The back of a robot gripper is open where its servo sits. Design a cover for it.

Datum: the tool axis and the gripper's mounting face, z toward the fingers, y negative toward the back. The gripper's rear face lies at y = −50. It is 68 mm wide and runs from z = 18 to z = 87, with 10 mm corners at the finger end. M3 threaded inserts, 6 mm long, are at (x, z) = (−26, 78), (−26, 28) and (26, 28).

The servo's plug stands out to y = −58 near x = 6, z = 45. Its lead, 4 mm thick, leaves toward z = 18 at x = 6, y = −57. The cover must come off with the lead still plugged in.

It sees bumps against cartons, no other load. Stay within 25 mm of the rear face, or it strikes the forearm sooner. 100 are needed yearly.

Bumps and a plug to clear: a light shell does it. I laser sinter it in PA12 and dye it, with no tool to pay for at 100 a year.

It follows the rear face at 68 × 69 mm and stands 18 mm deep with a 2.5 mm wall. That leaves 15.5 mm inside, and the plug uses 8. The rear edges are rounded to 7 mm, so that they slide off a carton.

Three solid columns, 12 mm across, run from the back wall down to the gripper. The screw heads sink through them in 6.4 mm bores to a seat 3 mm above the joint. An M3 × 10 screw then reaches 7 mm down, the full length of the insert, and the clamping load never bends the shell.

The lead leaves through a slot 6 mm wide that is open toward the gripper. The cover lifts straight off over the cable; a round hole would trap it.

CAD program (build123d, mm):

```python
"""Servo cover."""

import math
from build123d import *

CLEAR = {2: 2.4, 2.5: 2.9, 3: 3.4, 4: 4.5, 5: 5.5, 6: 6.6, 8: 9}
CAP_WALL = 2.5
CAP_SEAT = 3
CAP_BORE = 6.4
LEAD_HOLE = 4
GRIP_W = 68
GRIP_TOP = 87
GRIP_BACK = -50
COVER_DEEP = 18
GEAR_MODULE = 1
GEAR_TEETH = 24
PIVOT_X = GEAR_MODULE * GEAR_TEETH / 2
UP = (Align.CENTER, Align.CENTER, Align.MIN)


def broken(corners):
    """An outline whose corners (u, v, size) are chamfered."""
    points = []
    for k, corner in enumerate(corners):
        if len(corner) == 2:
            points.append(corner)
            continue
        for other in (corners[k - 1], corners[(k + 1) % len(corners)]):
            share = corner[2] / math.dist(corner[:2], other[:2])
            points.append((corner[0] + (other[0] - corner[0]) * share, corner[1] + (other[1] - corner[1]) * share))
    return points


def outline(corners, plane=Plane.XY, radius=0):
    with BuildSketch(plane) as sketch:
        with BuildLine():
            Polyline(*broken(corners), close=True)
        make_face()
        if radius:
            fillet(sketch.vertices(), radius)
    return sketch.sketch


def turned(corners):
    """The solid of a half section (radius, z)."""
    with BuildPart() as part:
        revolve(outline(corners, Plane.XZ), Axis.Z)
    return part.part


def drill(places, diameter, depth, sink=0):
    """Holes down the -z of each place, in the part being built."""
    r = diameter / 2
    mouth = [(r, r - sink / 2), (sink / 2, 0), (sink / 2, 1), (0, 1)] if sink else [(r, 1), (0, 1)]
    with Locations(*places):
        add(turned([(0, -depth), (r, -depth), *mouth]), mode=Mode.SUBTRACT)


def from_behind(x, z, y):
    return Pos(x, y, z) * Rot(90, 0, 0)


COVER_SCREWS = [(-26, 78), (-26, 28), (26, 28)]
COVER_LOW = 18
COVER_PORT = Pos(PIVOT_X / 2, GRIP_BACK - 7, COVER_LOW) * Rot(180, 0, 0)

with BuildPart() as cover:
    for wall, mode in ((0, Mode.ADD), (CAP_WALL, Mode.SUBTRACT)):
        with BuildPart(mode=mode) as shell:
            with BuildSketch(Plane.XZ.offset(-GRIP_BACK)):
                with Locations((0, (GRIP_TOP + COVER_LOW) / 2)):
                    RectangleRounded(GRIP_W - 2 * wall, GRIP_TOP - COVER_LOW - 2 * wall, 10 - wall)
            extrude(amount=COVER_DEEP - wall)
            fillet(shell.edges().group_by(Axis.Y)[0], 7 - wall)
            if wall:
                with Locations(*[from_behind(x, z, GRIP_BACK) for x, z in COVER_SCREWS]):
                    Cylinder(6, COVER_DEEP, align=UP, mode=Mode.SUBTRACT)
    drill([from_behind(x, z, GRIP_BACK - COVER_DEEP) for x, z in COVER_SCREWS], CAP_BORE, COVER_DEEP - CAP_SEAT)
    drill([from_behind(x, z, GRIP_BACK - CAP_SEAT) for x, z in COVER_SCREWS], CLEAR[3], CAP_SEAT)
    with BuildSketch(Plane.XY.offset(COVER_LOW)):  # open notch, so that the cover comes off a plugged lead
        with Locations((COVER_PORT.position.X, GRIP_BACK)):
            SlotCenterToCenter(2 * (GRIP_BACK - COVER_PORT.position.Y), LEAD_HOLE + 2, rotation=90)
    extrude(amount=CAP_WALL + 1, mode=Mode.SUBTRACT)

result = cover.part
```
